Inside a wafer robot's elbow two 3 mm lines and a 1 mm earth lead come up side by side out of a 9 mm bore and lie in a flat spiral, the two lines one above the other and the earth lead beside them, so that the joint can swing 160° each way. They need a smooth floor that keeps them off the belt and teeth just below, and must not twist in the bore as the spiral winds.

This floor sits on a fixed pulley, 30.7 mm across, with a recess of 22.5 mm in its top; screw heads in the recess reach to 3 mm below the rim. The link's round chamber is 68 mm across, and its cover lies 7.5 mm above the pulley. The spiral grows to a radius of 30 mm. Loads are only the lines' own stiffness. 300 per year.

Lines will slide over this piece at every stroke, so it is acetal, which is slippery and sheds little. It is turned from rod.

The disc is 66 mm across, which carries the whole spiral and clears the chamber by 1 mm. Height is the tight dimension: two lines need about 6.1 mm of the 7.5 mm, so the disc is 1.2 mm thick and leaves 6.3 mm. It also covers the top of the belt and keeps it on the pulley.

A spigot 22.58 mm across presses into the 22.5 mm recess, so no screws are needed. It is 1.8 mm long and stays 1.2 mm above the screw heads.

The lines rise through a milled slot, 3.5 mm wide. It runs from 5.5 mm on one side of the axis to 9 mm on the other, where they bend out onto the disc. The tray is pressed in with the slot along the row of the two lines. One behind the other they can turn by no more than 10°, and the earth lead lies in the groove between them, 3.3 mm across in all. A slot 8 mm wide would not keep them from twisting: side by side they are only 6 mm across, 7 mm with the earth lead, and could turn in it.

The part in CadQuery (millimetres):

```python
"""Coil tray. The elbow pulley's upper flange. The lines come up through its slot, and their coil slides on the disc, clear of the teeth."""

import cadquery as cq

EDGE = 0.5  # chamfer of the disc's upper rim
TRAY_SLOT_W = 3.5  # the two lines pass it one behind the other, and so cannot twist
TRAY_D, TRAY_T, TRAY_SPIGOT, TRAY_SLOT = 66, 1.2, (22.5, 1.8), (-3.75, 7.25)  # the elbow's coil of lines lies on it

disc = cq.Workplane("XY").circle(TRAY_D / 2).extrude(TRAY_T).faces(">Z").edges().chamfer(EDGE)
spigot = (
    cq.Workplane("XY")
    .circle((TRAY_SPIGOT[0] + 0.08) / 2)
    .extrude(-TRAY_SPIGOT[1])
    .faces("<Z")
    .edges()
    .chamfer(0.3)
)
slot = (
    cq.Workplane("XY")
    .center(sum(TRAY_SLOT) / 2, 0)
    .slot2D(TRAY_SLOT[1] - TRAY_SLOT[0] + TRAY_SLOT_W, TRAY_SLOT_W)
    .extrude(TRAY_SPIGOT[1], both=True)
)

result = disc.union(spigot).cut(slot)
```
